- In an underwater rope cutter, two hook plates are bolted together with a gap between them, and swing as one. This part sits on each of the two M20 bolts and lets them be tightened without pinching what lies in the gap.
- First bolt: the pivot, in a fixed 12 mm plate with a 25 mm hole.
- Second bolt: a cylinder's rod eye, 12.4 mm wide, with a 25 mm hole.
- The hook plates have 22 mm holes.
- Load across the sleeve: 17 kN at the rod, up to about 30 kN at the pivot. Slow swing through 35°.
- Sea water. Two per cutter, four a year.

The sleeve is spacer and journal in one: the bolt clamps the hooks against its ends, while the plate or the rod's eye turns on its outside.

Length sets the side play. At 13 mm it stands 1 mm proud of the fixed plate and 0.6 mm proud of the rod's eye, so one length serves both places and neither is pinched.

The outside is 24.95 mm, a running fit in the 25 mm holes. The bore is 20.5 mm, just over the bolt. That leaves a wall of 2.2 mm, and its ends reach past the hooks' 22 mm holes on to solid plate. That seat is only about 109 mm², which yields at some 22 kN, so the bolts get lock nuts and a limited torque, well below what an M20 could take.

At the pivot, 30 kN on 25 × 12 mm is 100 MPa, about half the yield stress of stainless steel 316. That will do for a tool that swings slowly and seldom. It is turned from bar in two chuckings.

The model, in CadQuery:

```python
"""Hook sleeve."""

import cadquery as cq

PLAY = 0.05  # off the shaft of a running fit
HOOK_GAP = 13

inside = 20.5
outside = 25 - PLAY
length = HOOK_GAP

sleeve = cq.Workplane("XY").circle(outside / 2).circle(inside / 2).extrude(length)

result = sleeve
```
